- Carries a robot's top rail out over its moving track from the upright side plate inside the track.
- Datum: the plate's outer face at its top edge; x outward, z up, y along the plate.
- Plate: 3 mm thick, with M3 threads at y = ±7, z = -3.2.
- Rail: underside at z = 25.1, inner face at x = 25.5, 5 mm thick; M3 threads in its underside at x = 28, y = ±7.
- Track: cleats pass at z = 12.4, from x = 12.5 outward. Screw heads must clear them too.
- A fixed axle on the plate's outer face reaches up to z = -12.7.
- Load: 20 N down on the rail, up to 90 mm along it from y = 0.
- The rail and plate must come out square without a fixture.
- Quantity: 4,000 a year.

Two faces at right angles, 28 mm apart sideways and 25 mm in height, call for an angle. Stock angle 3.18 mm thick in 6063-T6 aluminium covers both joints, so I only saw off 30 mm lengths and trim the legs to 31.75 and 34.93 mm.

A rebate 0.7 mm deep is milled at the end of each leg. One shoulder sits on the plate's top edge, the other against the rail's inner face, and the parts line up before the screws are tightened. Both rebates are open to the cutter.

The upright leg ends 9.1 mm below the plate's edge, 3.6 mm above the axle.

A load at the rail's end twists the upper leg. On the 20 mm of width left beside its 5 mm holes, 3 x 20 N x 90 mm / (20 x 3.18²) gives 27 MPa of shear.

Each leg also has a pair of 5 mm holes. All holes are drilled in a jig and the bracket is anodised.

The model, in CadQuery:

```python
"""Bracket. Origin on the angle's outer corner, x outward, z downward; the corner lies at x = -0.7, z = 25.8 from the datum on the plate."""

from math import radians, tan
import cadquery as cq

PITCH = 8.2
CLEAT_H = 4
TEETH = 20
STEP = 360 / TEETH
WRAP_R = PITCH / 2 / tan(radians(STEP / 2))
SHEET = 3.04
M3_CLEAR = 3.4
RAIL_T = 5
REBATE = 0.7  # the rail and the plate bear on its shoulders, which keep them square
BRACKET_W, BRACKET_L, BRACKET_T, BRACKET_R, BRACKET_SCREW_Y = 30, 31.75, 3.18, 1, 7
BRACKET_H = 34.93  # the upright leg ends just above the fixed axle
BRACKET_HOLE_D, BRACKET_HOLE_Y, BRACKET_HOLE_IN = 5, 8.5, 12
PLATE_TOP = 17.5
PLATE_SCREW_Z = 14.3
RAIL_X = 66
RAIL_Z = 72.5
PLATE_X = 35
AXLE_Z = WRAP_R + CLEAT_H
PLATE_OUT = PLATE_X + SHEET
REBATE_X = RAIL_X - RAIL_T / 2
BRACKET_X, BRACKET_Z = PLATE_OUT - REBATE, RAIL_Z + REBATE
RAIL_SHOULDER, PLATE_SHOULDER = REBATE_X - BRACKET_X, BRACKET_Z - AXLE_Z - PLATE_TOP
BRACKET_TOP_HOLES = [(BRACKET_HOLE_IN, BRACKET_HOLE_Y, BRACKET_HOLE_D), (RAIL_X - BRACKET_X, BRACKET_SCREW_Y, M3_CLEAR)]
BRACKET_LEG_HOLES = [(BRACKET_HOLE_IN + 1, BRACKET_HOLE_Y, BRACKET_HOLE_D), (BRACKET_Z - AXLE_Z - PLATE_SCREW_Z, BRACKET_SCREW_Y, M3_CLEAR)]

bracket = (
    cq.Workplane("XZ")
    .polyline([
        (0, 0),
        (RAIL_SHOULDER, 0),
        (RAIL_SHOULDER, REBATE),
        (BRACKET_L, REBATE),
        (BRACKET_L, BRACKET_T),
        (BRACKET_T, BRACKET_T),
        (BRACKET_T, BRACKET_H),
        (REBATE, BRACKET_H),
        (REBATE, PLATE_SHOULDER),
        (0, PLATE_SHOULDER),
    ])
    .close()
    .extrude(BRACKET_W / 2, both=True)
    .edges("|Y").edges("<X").edges("<Z")
    .fillet(BRACKET_R)
)
for x, y, d in BRACKET_TOP_HOLES:
    bracket = bracket.cut(cq.Workplane("XY").pushPoints([(x, -y), (x, y)]).circle(d / 2).extrude(BRACKET_T))
for z, y, d in BRACKET_LEG_HOLES:
    bracket = bracket.cut(cq.Workplane("YZ").pushPoints([(-y, z), (y, z)]).circle(d / 2).extrude(BRACKET_T))

result = bracket
```
